Job: close the underside of a steering servo and hold its board and motor in place. All heights are from the servo's base.

- Body above: 40.6 × 20.3 mm outside, 1.2 mm walls, seam at 3.
- Board: underside at 2.6, with parts and solder reaching down to about 1.3. The body's ledges press on its top at x −4 and 10.1, outward from 7 mm off the centre line.
- Motor: 5 mm rear bush at x −10.05, ending level with the board's underside.
- Screws: four of 2 mm at ±17.9, ±7.7; heads 3.4 wide and 1.3 high, which may not stand below the base.
- Lead grommet in the +x end wall: neck 5.6 × 2.4, centred at 2; inner flange 7.4 wide, 1 thick.

The servo is tipped, grommet end first, through a 41 mm opening in a 3 mm tray; the grommet's top is at 3.7. It meets fuel and splashes. We build 60,000 a year.

Only 2.6 mm lies between base and board, so the floor is 1 mm and leaves 1.6 for parts and solder. Moulded PBT-GF30 stands the fuel and keeps so thin a tray stiff.

Four pads sit right under the body's ledges, and a ring sits under the motor's bush. They stop 0.2 mm short, and small pips on them crush by 0.04 mm. That clamps board and motor. Lips 0.7 mm thick locate the cover inside the walls and are parted at the ledges.

Corner notches 1.4 mm deep sink the screw heads. The grommet has a notch in the end wall and a seat for its inner flange.

When the servo is tipped in, the tray's upper edge touches the end wall 6.7 mm up. From there a square heel measures over 41 mm and jams. A 0.8 mm bevel brings it to 40.98.

The part in CadQuery (millimetres):

```python
"""Bottom cover."""

import math

import cadquery as cq

CASE_L, CASE_W, CORNER_R = 40.6, 20.3, 1.2  # at the bottom seam
DRAFT = 0.5
WALL = 1.2
FLOOR = 1
BOTTOM_SEAM = 3
LIP_H = 0.8
LIP_T = 0.7
LIP_PLAY = 0.1
NOTCH, NOTCH_H, NOTCH_R = 4.8, 1.4, 2.2  # corners of the base, for the screw heads
EDGE_R = 0.25
HEEL = 0.8  # bevel of the base at the motor end, which lets the servo tip into its 41 x 20.5 opening
ROOT_R = 0.4  # inside corners
OUTPUT_X, OUTPUT_CENTRES, PIN_CENTRES = 10.1, 11, 9.15
CENTRE_X = OUTPUT_X - OUTPUT_CENTRES
MOTOR_X = CENTRE_X - PIN_CENTRES
FIT_PLAY = 0.1
CRUSH = 0.04
SMALL_LEAD_IN = 0.2
SCREW_D = 2
SCREW_X, SCREW_Y = 35.8, 15.4  # pattern
SCREW_BOSS_R = 2
BOARD_W = 16
BOARD_Z = 2.6
BOARD_NOTCH_X = 15.6
BOARD_TONGUE_W = 10.6
LEDGE_X = (-4, OUTPUT_X)
LEDGE_Y = 7
PAD_W, PAD_GAP, CRUSH_PIP_D = 1.4, 0.2, 0.8  # the bottom cover stays this far under board and motor, but for pips that crush
REST_D, REST_BORE = 4.8, 2.4  # ring of the bottom cover under the rear bush
WIRE_D = 1.2
NECK_W = 5.6
NECK_H = 2.4
LEAD_Z = BOARD_Z - WIRE_D / 2
FLANGE_W = 7.4
FLANGE_T = 1
SCREWS = [(i * SCREW_X / 2, j * SCREW_Y / 2) for i in (-1, 1) for j in (-1, 1)]


def level(z):
    return cq.Workplane("XY", origin=(0, 0, z))


def corner_blocks(z, reach, radius, height):
    """Rounded blocks on the four corners of the case, reaching that far into it."""
    return (
        level(z)
        .rarray(CASE_L, CASE_W, 2, 2)
        .rect(2 * reach, 2 * reach)
        .extrude(height)
        .edges("|Z")
        .fillet(radius)
    )


tray_l = CASE_L - 2 * (WALL + LIP_PLAY + LIP_T)
tray_w, pad_z = CASE_W - 2 * (WALL + LIP_PLAY + LIP_T), BOARD_Z - PAD_GAP
plan = cq.Sketch().rect(CASE_L, CASE_W).vertices().fillet(CORNER_R)
heel = (
    cq.Workplane("XZ")
    .polyline([(-CASE_L / 2, 0), (HEEL - CASE_L / 2, 0), (-CASE_L / 2, HEEL)])
    .close()
    .extrude(CASE_W / 2, both=True)
)
base = (
    level(BOTTOM_SEAM)
    .placeSketch(plan)
    .extrude(-BOTTOM_SEAM, taper=DRAFT)
    .cut(corner_blocks(0, NOTCH, NOTCH_R, NOTCH_H))
    .faces("<Z")
    .edges()
    .fillet(EDGE_R)
    .cut(heel)
)

# Tray, with its corners relieved for the board
tray_h = BOTTOM_SEAM - FLOOR
flange_end = CASE_L / 2 - WALL
tray = (
    level(FLOOR)
    .rect(tray_l, tray_w)
    .extrude(tray_h)
    .union(level(FLOOR).center(flange_end / 2, 0).rect(flange_end, FLANGE_W + 0.4).extrude(tray_h))
    .cut(corner_blocks(FLOOR, NOTCH + WALL, NOTCH_R + WALL, tray_h))
)
base = (
    base.cut(tray)
    .edges()
    .filter(
        lambda edge: abs(edge.Center().z - FLOOR) < 1e-4
        and (abs(edge.Center().y) > FLANGE_W / 2 + 1 or edge.Center().x < 0)
    )
    .fillet(ROOT_R)
)
board = (
    level(pad_z)
    .rect(2 * (BOARD_NOTCH_X + PAD_GAP), tray_w)
    .extrude(BOTTOM_SEAM - pad_z)
    .union(level(pad_z).rect(tray_l, BOARD_TONGUE_W + 2 * PAD_GAP).extrude(BOTTOM_SEAM - pad_z))
)
base = base.cut(board)

# Pads under the ledges and a ring under the motor; their pips clamp the board and the motor's rear bush
clamps = [(x, j * (LEDGE_Y + BOARD_W / 2) / 2) for x in LEDGE_X for j in (-1, 1)]
pads = level(FLOOR).pushPoints(clamps).rect(PAD_W, PAD_W).extrude(pad_z - FLOOR)
ring = (
    level(FLOOR)
    .center(MOTOR_X, 0)
    .circle(REST_D / 2)
    .circle(REST_BORE / 2)
    .extrude(pad_z - FLOOR)
)
rest_r = (REST_D + REST_BORE) / 4
rests = [
    (MOTOR_X + rest_r * math.cos(math.radians(a)), rest_r * math.sin(math.radians(a)))
    for a in (0, 120, 240)
]
pip = cq.Solid.makeCone(CRUSH_PIP_D / 2, CRUSH_PIP_D / 4, PAD_GAP + CRUSH)
pips = level(pad_z).pushPoints(clamps + rests).eachpoint(lambda loc: pip.moved(loc), True)
base = base.union(pads).union(ring).union(pips)

# Lips along both sides, parted at the ledges, and along the motor end
lip_mid = WALL + LIP_PLAY + LIP_T / 2
side_lips = (
    level(BOTTOM_SEAM)
    .pushPoints([(0, j * (CASE_W / 2 - lip_mid)) for j in (-1, 1)])
    .rect(SCREW_X - 2 * SCREW_BOSS_R - 1, LIP_T)
    .extrude(LIP_H)
    .cut(
        level(BOTTOM_SEAM)
        .pushPoints([(x, 0) for x in LEDGE_X])
        .rect(PAD_W, CASE_W)
        .extrude(LIP_H)
    )
)
end_lip = (
    level(BOTTOM_SEAM)
    .center(lip_mid - CASE_L / 2, 0)
    .rect(LIP_T, SCREW_Y - 2 * SCREW_BOSS_R - 1)
    .extrude(LIP_H)
)
base = base.union(side_lips).union(end_lip).edges(">Z").chamfer(SMALL_LEAD_IN)

# Screw holes, the notch for the grommet and a seat for its inner flange
holes = level(NOTCH_H).pushPoints(SCREWS).circle(SCREW_D / 2 + 0.1).extrude(BOTTOM_SEAM - NOTCH_H)
neck = level(LEAD_Z).center(CASE_L / 2, 0).box(2 * WALL, NECK_W, NECK_H)
seat_t = FLANGE_T + 2 * FIT_PLAY
seat = (
    level(LEAD_Z)
    .center(CASE_L / 2 - WALL - seat_t / 2, 0)
    .box(seat_t, FLANGE_W + 2 * FIT_PLAY, NECK_H)
)
result = base.cut(holes).cut(neck).cut(seat)
```
